Shape the see-through front panel of a small delivery vehicle's chassis. Measure from the vehicle's middle, the road, and the front face of a cross beam. The beam takes 4.2 mm tapping screws at 0 and 300 mm to either side, 295 mm up. Two stubs, 290 mm to either side and 425 mm up, take one screw each, 18 mm behind the beam's face. Two lamps, 120 × 40 mm with corners of 10 mm radius, sit 200 mm to either side and 430 mm up, with their fronts 12 mm behind that face. The side panels begin at 412 mm, and their lower edges lie 255 mm up. At the top the panel meets the deck's end, 124 mm back and 605 mm up. It must survive knocks, sun that warms it by 30 K, and frost. 500 a year.

See-through and knock-proof points to polycarbonate. Sunlight yellows it and makes it brittle, so the sheet must have a UV-protected face, turned outward. At 500 a year a panel this size is vacuum formed over a one-sided mould, with a 3 mm wall, and then trimmed.

The lamps and stubs lie behind the beam, so the middle is pressed back into a long recess, 790 × 186 mm and 18 mm deep. It brings the skin to the stubs, lets the lamps stand 3 mm proud, and stiffens a large flat area. Its sides have 8° of draft and its rim a 6 mm radius, so the sheet stretches evenly and lets go of the mould. The top curves back to meet the deck.

Warmed by 30 K, the panel moves 65 × 10⁻⁶ × 300 × 30 = 0.6 mm at the outer screws. Their holes are 5.5 mm, which allows 0.65 mm. The lamp windows leave 1.5 mm all round, and the panel stops 2 mm short of its side neighbours.

CAD program (FreeCAD, mm):

```python
"""Front fascia. The vehicle's front lies toward +y; x and y start at its middle, z at the road, and the beam's front face is at y = 1359."""

import FreeCAD as App
import Part
from FreeCAD import Vector
import math

DECK_Y = 1235
FAR = 3000
PANEL_HOLE = 5.5
SKIN = 3
BOX_SIDE = 475
SKIRT_END = 1362
SKIRT_END_LOW = 255
SKIRT_SEAM = 412
SKIRT_SIDE = [(SKIRT_END, 100), (SKIRT_END, 525, 170), (1285, 602, 60), (1150, 618)]
RIM_R = 6
RECESS_W, RECESS_H, RECESS_Z, RECESS_DEPTH, RECESS_DRAFT = 790, 186, 483, 18, 8
FASCIA_SCREWS = (-300, 0, 300)
LAMP_X = 200
LAMP_Z = 430
LAMP = (120, 40, 26)
LAMP_R = 10
LAMP_GAP = 1.5
HANGER_X = 290
BUMPER_Z = 295
STUB_Z = 425


def tan(angle):
    return math.tan(math.radians(angle))


def both_sides(points):
    return [*points, *[(-p[0], *p[1:]) for p in reversed(points)]]


def drawn_in(points, wall):
    """The same outline one wall further to its left, which is inward if it runs anticlockwise."""
    flat = [Vector(p[0], p[1], 0) for p in points]
    ways = [(b - a).normalize() for a, b in zip(flat, flat[1:] + flat[:1])]
    moved = []
    for p, a, b in zip(points, ways[-1:] + ways[:-1], ways):
        shift = Vector(-a.y - b.y, a.x + b.x, 0) * (wall / (1 + a.dot(b)))
        moved.append((p[0] + shift.x, p[1] + shift.y, *[r - wall * math.copysign(1, a.cross(b).z) for r in p[2:]]))
    return moved


def prism(points, start, end):
    """A body along x whose outline runs through (y, z) or (y, z, corner radius)."""
    corners = [Vector(start, p[0], p[1]) for p in points]
    body = Part.Face(Part.makePolygon(corners + corners[:1])).extrude(Vector(end - start, 0, 0))
    for p in points:
        if len(p) > 2:
            middle = Vector((start + end) / 2, p[0], p[1])
            body = body.makeFillet(p[2], [e for e in body.Edges if (e.CenterOfMass - middle).Length < 0.001])
    return body


def slot(width, height, y, z):
    """A slot's outline across y, with its middle at x = 0."""
    r = height / 2
    x = width / 2 - r
    a, b = Vector(-x, y, z - r), Vector(x, y, z - r)
    c, d = Vector(x, y, z + r), Vector(-x, y, z + r)
    return Part.Wire([
        Part.LineSegment(a, b).toShape(),
        Part.Arc(b, Vector(x + r, y, z), c).toShape(),
        Part.LineSegment(c, d).toShape(),
        Part.Arc(d, Vector(-x - r, y, z), a).toShape(),
    ])


def meeting(body, *shells):
    """The edges along which these surfaces meet."""
    edges = []
    for e in body.Edges:
        middle = Part.Vertex(e.valueAt((e.FirstParameter + e.LastParameter) / 2))
        if all(middle.distToShape(shell)[0] < 0.01 for shell in shells):
            edges.append(e)
    return edges


def fascia_body(wall):
    """An end of the chassis with its long recess."""
    outlines = []
    for y in (DECK_Y, SKIRT_END + 10):
        grow = 2 * ((y - SKIRT_END) * tan(RECESS_DRAFT) + wall)
        outlines.append(slot(RECESS_W + grow, RECESS_H + grow, y, RECESS_Z))
    recess = Part.makeLoft(outlines, True, True)
    sides = recess.Shells[0]
    floor = prism(drawn_in(both_sides(SKIRT_SIDE), RECESS_DEPTH + wall), -FAR, FAR)
    recess = recess.cut(floor)
    recess = recess.makeFillet(RIM_R + wall, meeting(recess, sides, floor.Shells[0]))

    body = prism(drawn_in(both_sides(SKIRT_SIDE), wall), -BOX_SIDE, BOX_SIDE)
    outside, walls = body.Shells[0], recess.Shells[0]
    body = body.cut(recess)
    return body.makeFillet(RIM_R - wall, meeting(body, outside, walls))


def skin(body, x0, x1, y0, y1, z0, z1):
    """The part of a body's wall that lies within x0, x1, y0, y1, z0, z1."""
    block = Part.makeBox(x1 - x0, y1 - y0, z1 - z0, Vector(x0, y0, z0))
    return body(0).common(block).cut(body(SKIN))


FASCIA_FIXINGS = [*[Vector(x, SKIRT_END, BUMPER_Z) for x in FASCIA_SCREWS], *[Vector(x, SKIRT_END - RECESS_DEPTH, STUB_Z) for x in (-HANGER_X, HANGER_X)]]
LAMP_WINDOW = (LAMP[0] + 2 * LAMP_GAP, LAMP[1] + 2 * LAMP_GAP, LAMP_R + LAMP_GAP)


def make_front_fascia():
    fascia = skin(fascia_body, 2 - SKIRT_SEAM, SKIRT_SEAM - 2, DECK_Y + 2, FAR, SKIRT_END_LOW, FAR)
    for place in FASCIA_FIXINGS:
        fascia = fascia.cut(Part.makeCylinder(PANEL_HOLE / 2, 2 * SKIN, place, Vector(0, -1, 0)))
    width, height, radius = LAMP_WINDOW
    for x in (-LAMP_X, LAMP_X):
        window = Part.makeBox(width, FAR, height, Vector(x - width / 2, 0, LAMP_Z - height / 2))
        window = window.makeFillet(radius, [e for e in window.Edges if e.BoundBox.YLength > FAR / 2])
        fascia = fascia.cut(window)
    return fascia.removeSplitter()


result = make_front_fascia()
Part.show(result)
```
